Two yoke halves clamp a pan servo and carry a tilting camera between their arms. Yours is the left one, 3,000 a year. Datum: the pan axis at deck level; x to the tail, y outward to the left from the joint, z up.

The servo's case reaches from x = -6.5 to 16.5 and y = 6.1. Its ears run from x = -11 to 21, between z = 13.5 and 15.9. A fixed ring below ends at z = 9.4.

The right half has spigots, 3.1 mm thick and 1.4 long, at x = -10.2 and 20.2, z = 18.6. It takes 1.7 x 10 tapping screws through them, which need 5.5 mm there.

The camera holder tilts 90 degrees each way about x = -18, z = 38.3. It has a 4.2 mm eye between y = 16.7 and 18.3. A second servo swings with it and reaches y = 13.3. If someone holds the camera, the eye pushes with 6 N.

Between the swinging servo and the eye there is a gap of 3.4 mm, and the arm has to live in it. I make the arm 2.5 mm thick, from y = 13.8 to 16.3, which leaves 0.5 mm inside and 0.4 mm outside.

The pivot is a 4 mm pin moulded onto the arm, so no loose part is needed. It bears on the eye's full 1.6 mm: 6 / (4 x 1.6) = 0.9 MPa, light for nylon.

Below, half a box surrounds the servo. The seat has 0.15 mm of play on each side, and crush ribs take that up, so the head doesn't rattle. Slots take the ears and keep the yoke from sliding up or down the servo. A sloping shoulder leads from the box out to the arm, which has a window.

Sockets for the spigots line up the halves. The screw heads sit 4.5 mm from the joint and leave 5.5 mm of thread for the other half. Injection moulding gives pin, seat and sockets in one shot.

The model, in CadQuery:

```python
"""Left yoke. The origin is the brief's, but y runs to the right here, so the part lies at negative y."""

import math
import cadquery as cq

FINE_DRAFT = 0.6
SHUT_OFF = 3
SHUT_SLOPE = math.tan(math.radians(SHUT_OFF))
TAP_CLEAR = 1.9
TAP_SINK = 3.5
RUN = 0.2
LEAD_IN = 0.3
RIB_W = 0.4  # a crush rib's width at the wall
SERVO_L = 23
SERVO_W = 12.2
SERVO_END = -6.5
EAR_Z = 11
EAR_T = 2.4
EAR_SPAN = 32
SERVO_MID = SERVO_END + SERVO_L / 2
HORN_FLOOR = 1
BASE_FLOOR = 1.5
PAN_SERVO_Z = BASE_FLOOR + HORN_FLOOR
YOKE_FRONT, YOKE_BACK, YOKE_BOTTOM, YOKE_TOP, YOKE_HALF, YOKE_WALL = -14.2, 24, 11.7, 21.4, 10, 2
SHOULDER_LOW, SHOULDER_HIGH, ARM_IN, ARM_OUT = 20.5, 25.7, 13.8, 16.3
SHOULDER_FOOT, SEAM_TOP = 7.5, YOKE_TOP - 0.15  # the top of the box rises 3 degrees from the seam to the shoulder
ARM_BACK = [(18.3, SHOULDER_HIGH), (15.6, 29.1), (-5.5, 39.5)]
ARM_WINDOW = [(-9.2, 28.8, 0.5), (7.8, 28.8, 0.4), (-4.3, 34.5, 0.5), (-9.2, 34.5, 0.5)]
YOKE_SCREW_PITCH = 30.4
YOKE_SCREW_Z = 18.6
YOKE_SCREW_SEAT = 4.5
SPIGOT_D, SPIGOT_L, SEAT_PLAY, SEAT_GRIP = 3.1, 1.4, 0.15, 0.1  # the spigots between the halves; the servo's room a side, and how far ribs reach into it
TILT_X = -18
TILT_Z = 38.3
PIVOT_D = 4
PIVOT_NOSE_R = 3
SIDES = (-1, 1)


def window(u0, u1, v0, v1):
    """A rectangle on the seam plane, from its limits in x and z."""
    return cq.Workplane("XZ").moveTo((u0 + u1) / 2, (v0 + v1) / 2).rect(u1 - u0, v1 - v0)


def polar(radius, angle, centre=(0, 0)):
    return centre[0] + radius * math.cos(math.radians(angle)), centre[1] + radius * math.sin(math.radians(angle))


def crush_rib(foot, height):
    """Corners of a rib on the wall of a seat; a foot is x, y and the angle at which its rib points."""
    x, y, angle = foot
    c, s = polar(1, angle)
    return [(x + u * c - v * s, y + u * s + v * c) for u, v in ((height, 0), (-height, RIB_W), (-height, -RIB_W))]


YOKE_SCREWS = [(SERVO_MID + side * YOKE_SCREW_PITCH / 2, YOKE_SCREW_Z) for side in SIDES]
YOKE_INSIDE = [(-ARM_IN, SHOULDER_HIGH + 1.2), (-SHOULDER_FOOT, SEAM_TOP + SHOULDER_FOOT * SHUT_SLOPE), (0, SEAM_TOP)]  # y, z of the faces that look inward
ARM_FRONT = YOKE_FRONT + 0.25


def yoke_half(nose_r):
    """What both halves share, drawn on the left: half a box round the pan servo, a shoulder and an arm with a window."""
    flank = [(0, YOKE_BOTTOM), (-YOKE_HALF, YOKE_BOTTOM + 0.15), (-YOKE_HALF, SHOULDER_LOW), (-ARM_OUT, SHOULDER_HIGH), *YOKE_INSIDE]
    plan = [(YOKE_FRONT, 0), (ARM_FRONT, -ARM_OUT), (ARM_BACK[0][0], -ARM_OUT), (YOKE_BACK - 0.15, -YOKE_HALF), (YOKE_BACK, 0)]
    axis, ears = (TILT_X, TILT_Z), PAN_SERVO_Z + EAR_Z
    half = cq.Workplane("YZ").polyline(flank).close().extrude(YOKE_BACK + 1, both=True)
    half = half.intersect(cq.Workplane("XY").polyline(plan).close().extrude(TILT_Z))

    arm_plane = cq.Workplane("XZ", origin=(0, -ARM_IN, 0))
    arm = (
        arm_plane.moveTo(ARM_FRONT, SHOULDER_HIGH)
        .polyline([*ARM_BACK, polar(nose_r, 80, axis)], includeCurrent=True)
        .threePointArc(polar(nose_r, 175, axis), polar(nose_r, -90, axis))
        .lineTo(ARM_FRONT, TILT_Z - nose_r)
        .close()
        .extrude(ARM_OUT - ARM_IN)
    )
    opening = (
        cq.Workplane("XZ", origin=(0, -ARM_IN, 0))
        .polyline([p[:2] for p in ARM_WINDOW])
        .close()
        .extrude(ARM_OUT - ARM_IN)
    )
    for x, z, radius in ARM_WINDOW:
        corner = cq.selectors.NearestToPointSelector((x, -(ARM_IN + ARM_OUT) / 2, z))
        opening = opening.edges(corner).fillet(radius)
    half = half.union(arm.cut(opening))

    # Seat of the 23 x 12.2 mm servo with a lead-in and crush ribs, slots for its ears, and a pocket that evens the wall
    front, back, depth = SERVO_END - SEAT_PLAY, SERVO_END + SERVO_L + SEAT_PLAY, SERVO_W / 2 + SEAT_PLAY
    half = half.cut(window(front, back, YOKE_BOTTOM - 1, YOKE_TOP + 1).extrude(depth, taper=FINE_DRAFT))
    half = half.cut(window(front - 0.5, back + 0.5, YOKE_BOTTOM - 1, YOKE_TOP + 1).extrude(0.6, taper=45))
    rib = SEAT_PLAY + SEAT_GRIP
    ends = [(x, z, angle) for x, angle in ((front, 0), (back, 180)) for z in (ears - 1, YOKE_SCREW_Z)]
    for foot in ends:
        half = half.union(
            cq.Workplane("XZ", origin=(0, -0.8, 0))
            .polyline(crush_rib(foot, 0.05))
            .close()
            .workplane(offset=2 - 0.8)
            .polyline(crush_rib(foot, rib - 0.03))
            .close()
            .workplane(offset=depth - 2)
            .polyline(crush_rib(foot, rib))
            .close()
            .loft(ruled=True)
        )
    for x in (front + 3, back - 3):
        half = half.union(
            cq.Workplane("XY", origin=(0, 0, YOKE_BOTTOM + 0.3))
            .polyline(crush_rib((x, -depth, 90), rib))
            .close()
            .extrude(YOKE_TOP - YOKE_BOTTOM - 0.6)
        )
    slot = window(SERVO_MID - EAR_SPAN / 2 - 0.3, SERVO_MID + EAR_SPAN / 2 + 0.3, ears - 0.1, ears + EAR_T + 0.1)
    half = half.cut(slot.extrude(YOKE_HALF - YOKE_WALL, taper=FINE_DRAFT))
    pocket = window(SERVO_END + 0.5, SERVO_END + SERVO_L - 0.5, ears + 1, YOKE_TOP - 1.9)
    return half.cut(pocket.extrude(YOKE_HALF - YOKE_WALL))


pivot = (
    cq.Workplane("XZ", origin=(TILT_X, -ARM_OUT, TILT_Z))
    .circle(PIVOT_D / 2)
    .extrude(2.3)
    .faces("<Y")
    .edges()
    .chamfer(LEAD_IN)
)
yoke = yoke_half(PIVOT_NOSE_R).union(pivot)

screw_hole = [
    (0, 0),
    (SPIGOT_D / 2 + 0.05, 0),
    (SPIGOT_D / 2 + 0.03, -SPIGOT_L - RUN),
    (TAP_CLEAR / 2, -SPIGOT_L - RUN),
    (TAP_CLEAR / 2, -YOKE_SCREW_SEAT),
    (TAP_SINK / 2 - 0.05, -YOKE_SCREW_SEAT),
    (TAP_SINK / 2 + 0.05, -YOKE_HALF),
    (0, -YOKE_HALF),
]
for x, z in YOKE_SCREWS:
    yoke = yoke.cut(
        cq.Workplane("XY", origin=(x, 0, z))
        .polyline(screw_hole)
        .close()
        .revolve(360, (0, 0, 0), (0, 1, 0))
    )

result = yoke
```
